Two live copper bars, 10 mm square, slide 5 mm rearward in a hand welding head; this lower case half, 400 a year, encloses them without guiding them and ends their stroke. From the rear centre of the parting face (x across, y forward, z up), the bars lie at x ±9, z −5.3, pass out at both ends, and have a notch 1.5 mm deep underneath, y 94.2 to 108.5, whose front end must land on the case with up to 250 N, a hand's full force. The 103.5×41 upper half meets it at z 0 with 2.5 mm dowels at (17.7,12) and (0,95), M2.5 screws at (±17,5), (±17,98.5), (0,30), (0,79) and M3 through-screws at (±17,33.5), (±17,79.5); its 17 mm wide carriages reach z 0 at x ±9, y 48 to 71, and board pins and screw heads hang to z −1.7 within x ±1.9, y 4 to 26 and 32 to 45.

Acetal insulates the bars from each other and from the hand, and milling from plate suits 400 a year. Two channels 10.6 mm wide and deep give each bar 0.3 mm all round, so the case never steers it. A 7.4 mm rib remains between them and takes the two centre screws.

At the front, each channel rises 1.5 mm to a sill from y 97.5 to the front face. The bar's notch straddles it, and after 5 mm the notch's front end meets the face. The overlap is 1.2 x 10 mm, so 250 N gives about 21 MPa, a third of acetal's yield strength of some 65 MPa.

The floor is 1.9 mm thick, on a pad 32 mm wide that has ears under the M3 holes. The M2.5 holes are tapped in the acetal, as the walls have no room for nuts. The dowels press into 2.45 mm holes. Shallow reliefs clear the carriages by 0.5 mm and the hanging pins and heads by at least 0.3 mm, leaving the rib whole round the screw at y 30.

The part in CadQuery (millimetres):

```python
"""Lower shell."""

from math import radians, tan
import cadquery as cq

LENGTH, WIDTH, CORNER_R = 103.5, 41, 3
LOWER_H = 12.5
LAND_H = 2
SCALLOPS = [(17, 30), (38, 55), (59, 75), (83, 95.5)]
SCALLOP_DEPTH, SCALLOP_ANGLE, BLEND_R = 1, 30, 3.5
WING_X = 19.4
PAD_W = 32
EAR_ROOT, EAR_TIP = 11, 3.5  # the pad widens under each mounting hole
CASE_X, CORNER_Y, CENTRE_YS, MOUNT_YS = 17, 5, (30, 79), (33.5, 79.5)
CASE_SCREW = 2.5
MOUNT_HOLE = 3.2
CORNERS = [(s * CASE_X, y) for s in (1, -1) for y in (CORNER_Y, LENGTH - CORNER_Y)]
CENTRES = [(0, y) for y in CENTRE_YS]
MOUNTS = [(s * CASE_X, y) for s in (1, -1) for y in MOUNT_YS]  # for four M3 screws into a press slide
DOWELS = [(17.7, 12), (0, 95)]  # they keep the channels in line with the guides
DOWEL_D = 2.5
DOWEL_IN = 4.5
DOWEL_TIGHT = 0.05
DOWEL_PILOT = 2.3
DOWEL_DRILLED = 5
WALL = 1.5
FIT = 0.2
RUN = 0.3
POCKET_R = 1.5
GROOVE_R = 3
BAR_X = 9
BAR_W = 10
BAR_H = 10
BAR_Z = -RUN - BAR_H / 2
SILL_Y = 97.5
SILL_H = 1.5
BLOCK_W = 17
BLOCK_ROOM_L = 26.5
BLOCK_RELIEF = 0.5
GUIDE_PLAY = 0.12  # the relief is this much wider than the carriage
BLOCK_Y = 59.5
BOARD_YS = (WALL + FIT, 47)
BOARD_SCREWS = [(0, 24), (0, 34.5)]
PIN_WAY_W, PIN_WAY_DEPTH = 4.4, 2
CARRIAGE_ROOM = (BAR_X + GUIDE_PLAY / 2, BLOCK_W + GUIDE_PLAY, BLOCK_Y - BLOCK_ROOM_L / 2, BLOCK_Y + BLOCK_ROOM_L / 2)
CHANNELS = {  # in the lower shell
    "sill": (BAR_X, BAR_W + 2 * RUN, SILL_Y - 2 * GROOVE_R, LENGTH + 2 * GROOVE_R, -2 * BAR_Z - SILL_H),
    "bar channel": (BAR_X, BAR_W + 2 * RUN, -2 * GROOVE_R, SILL_Y, -2 * BAR_Z),
}
RELIEFS = {  # in the lower shell
    "relief under the carriage": (*CARRIAGE_ROOM, BLOCK_RELIEF),
    "relief for the jack pins and board screw": (0, PIN_WAY_W, WALL, BOARD_SCREWS[0][1] + PIN_WAY_W / 2, PIN_WAY_DEPTH),
    "relief for the switch pins and board screw": (0, PIN_WAY_W, BOARD_SCREWS[1][1] - PIN_WAY_W / 2, BOARD_YS[1] - 1, PIN_WAY_DEPTH),
}


def both_sides(right):
    return right + [(-x, y) for x, y in reversed(right)] + right[:1]


def room(x, width, y0, y1, radius):
    centres = [(s * x, (y0 + y1) / 2) for s in ((1, -1) if x else (1,))]
    return cq.Sketch().push(centres).rect(width, y1 - y0).reset().vertices().fillet(radius).reset()


def case_outline():
    edge, run = WIDTH / 2, SCALLOP_DEPTH / tan(radians(SCALLOP_ANGLE)) / 2
    floor = edge - SCALLOP_DEPTH
    grip = [p for a, b in SCALLOPS for p in ((edge, a - run), (floor, a + run), (floor, b - run), (edge, b + run))]
    return (
        cq.Sketch()
        .polygon(both_sides([(edge, 0), *grip, (edge, LENGTH)]))
        .vertices("not(<Y or >Y)").fillet(BLEND_R).reset()
        .vertices("<Y or >Y").fillet(CORNER_R).reset()
    )


def pad_outline():
    edge = PAD_W / 2
    ears = [p for y in MOUNT_YS for p in ((edge, y - EAR_ROOT / 2), (WING_X, y - EAR_TIP / 2),
                                          (WING_X, y + EAR_TIP / 2), (edge, y + EAR_ROOT / 2))]
    return (
        cq.Sketch()
        .polygon(both_sides([(edge, 0), *ears, (edge, LENGTH)]))
        .vertices("not(<Y or >Y)").fillet(BLEND_R).reset()
    )


case = cq.Workplane("XY").placeSketch(case_outline()).extrude(LAND_H - LOWER_H)
pad = cq.Workplane("XY").placeSketch(pad_outline()).extrude(-LOWER_H)
shell = case.union(pad)
for rooms, radius in ((CHANNELS, GROOVE_R), (RELIEFS, POCKET_R)):
    for *plan, depth in rooms.values():
        shell = shell.cut(cq.Workplane("XY").placeSketch(room(*plan, radius)).extrude(-depth))

shell = (
    shell
    .pushPoints(DOWELS)
    .cboreHole(DOWEL_PILOT, DOWEL_D - DOWEL_TIGHT, DOWEL_IN, DOWEL_DRILLED)
    .pushPoints(CORNERS + CENTRES)  # tapped, as the walls have no room for nuts
    .hole(CASE_SCREW)
    .pushPoints(MOUNTS)
    .hole(MOUNT_HOLE)
)

result = shell
```
